This is the bearing housing for a turning tool spindle under a robot's platform.

All depths are from the platform's underside.

- Platform, 14 mm thick: four M3 clearance holes on a 49 mm circle, one of them at the back. The screws come from below and thread into a reducer above it.
- The reducer's 31.98 mm pilot reaches down to 10.5 mm and has to centre this part.
- Two 20 × 32 × 7 ball bearings, at 16.5 to 23.5 and 29 to 36 mm. The outer rings are clamped from above and need a seat below the lower one.
- Shaft seal 22 × 28 × 4, from 38 to 42 mm.
- The spindle's 36 mm flange turns from 43 mm down.

The tool pulls down with 180 N and sideways with 150 N. A 4 mm gauge pin, laid in a half-round groove in the flange's rim at the back, must find the zero angle here. Keep it light. 200 a year.

Everything here is round and has to run true, so the piece is turned from 6061 bar with both bores cut in one chucking.

One 32 mm bore, 36 mm deep, takes the reducer's pilot and both bearings, so all three share an axis without any fitting work. Below it the bore narrows to 28 mm for the seal. The 2 mm ledge between them carries the lower outer ring: 180 N on 188 mm² is about 1 MPa.

Outside, a flange 56 mm across and 5 mm thick meets the platform. A cone leads down to a 41 mm barrel, which leaves 4.5 mm of wall round the bearings. The end tapers to 36 mm, the size of the tool flange, and stops 0.5 mm above it.

Flutes of 6 mm let the M3 heads up through the cone to the flange; they pass 1 mm outside the barrel. A 4 mm notch in the tapered end takes the gauge pin and leaves 2 mm of wall to the seal's bore.

The model, in build123d:

```python
"""Nose. z = 0 is the middle of the platform's thickness, 7 mm above its underside."""

import math
from build123d import *

CLEAR = {3: 3.4, 4: 4.5, 5: 5.5, 6: 6.6, 8: 9, 10: 11}
LEAD_IN = 0.5
TOOL_GAUGE_D = 4
PLATFORM_T = 14
NOSE_FLANGE_D, NOSE_FLANGE_Z, NOSE_CONE_Z, NOSE_D, NOSE_TAPER_Z, NOSE_END_Z = 56, -12, -20, 41, -45, -49.5
NOSE_PCD, NOSE_FLUTE = 49, 6
SPINDLE_BEARING = (20, 32, 7)
LOWER_BEARING_Z = -43
SPINDLE_SEAL = (22, 28, 4)
TOOL_D = 36


def sin(angle):
    return math.sin(math.radians(angle))


def cos(angle):
    return math.cos(math.radians(angle))


def polar(d, count, start=0):
    """Points evenly spaced on a circle of diameter d."""
    return [(d / 2 * cos(start + 360 * k / count), d / 2 * sin(start + 360 * k / count)) for k in range(count)]


def outline(corners):
    """A face from corners (x, y) or (x, y, radius)."""
    with BuildSketch(mode=Mode.PRIVATE) as sketch:
        Polygon(*[c[:2] for c in corners], align=None)
        for x, y, radius in [c for c in corners if len(c) > 2 and c[2]]:
            fillet(sketch.vertices().sort_by_distance((x, y, 0))[0], radius)
    face = sketch.sketch.face()
    return face if face.normal_at().Z > 0 else -face


def section(points):
    """The half section (radius, height) of a round piece."""
    return Plane.XZ * outline(points)


def drills(plane, points, d, depth):
    """Plain holes that enter against the plane's normal."""
    return [Solid.make_cylinder(d / 2, depth, Plane(plane.from_local_coords(p), z_dir=-plane.z_dir)) for p in points]


def above(z):
    return Plane.XY.offset(z)


def below(z):
    """Looks up from under z; a point (x, y) on it lies at (x, -y)."""
    return Plane((0, 0, z), x_dir=(1, 0, 0), z_dir=(0, 0, -1))


def slot(a, b, width):
    with BuildSketch(mode=Mode.PRIVATE) as sketch:
        SlotCenterPoint([(p + q) / 2 for p, q in zip(a, b)], b, width)
    return sketch.sketch


NOSE_SCREWS = polar(NOSE_PCD, 4)
TOOL_GAUGE_AT = (0, TOOL_D / 2)  # at the back


def nose_profiles():
    """Outside and inside, from the platform down."""
    top, seat, seal = -PLATFORM_T / 2, SPINDLE_BEARING[1] / 2, SPINDLE_SEAL[1] / 2
    outside = [(NOSE_FLANGE_D / 2, top), (NOSE_FLANGE_D / 2, NOSE_FLANGE_Z), (NOSE_D / 2, NOSE_CONE_Z), (NOSE_D / 2, NOSE_TAPER_Z), (TOOL_D / 2, NOSE_END_Z)]
    inside = [(seat + LEAD_IN, top), (seat, top - LEAD_IN), (seat, LOWER_BEARING_Z), (seal, LOWER_BEARING_Z), (seal, NOSE_END_Z + LEAD_IN), (seal + LEAD_IN / 2, NOSE_END_Z)]
    return outside, inside


outside, inside = nose_profiles()
with BuildPart() as nose:
    revolve(section(outside + inside[::-1]), Axis.Z)
    add(drills(below(NOSE_END_Z), NOSE_SCREWS, NOSE_FLUTE, NOSE_FLANGE_Z - NOSE_END_Z) + drills(below(NOSE_FLANGE_Z), NOSE_SCREWS, CLEAR[3], PLATFORM_T), mode=Mode.SUBTRACT)
    extrude(above(NOSE_END_Z) * slot(TOOL_GAUGE_AT, (0, NOSE_D), TOOL_GAUGE_D), NOSE_TAPER_Z - NOSE_END_Z, mode=Mode.SUBTRACT)

result = nose.part
```
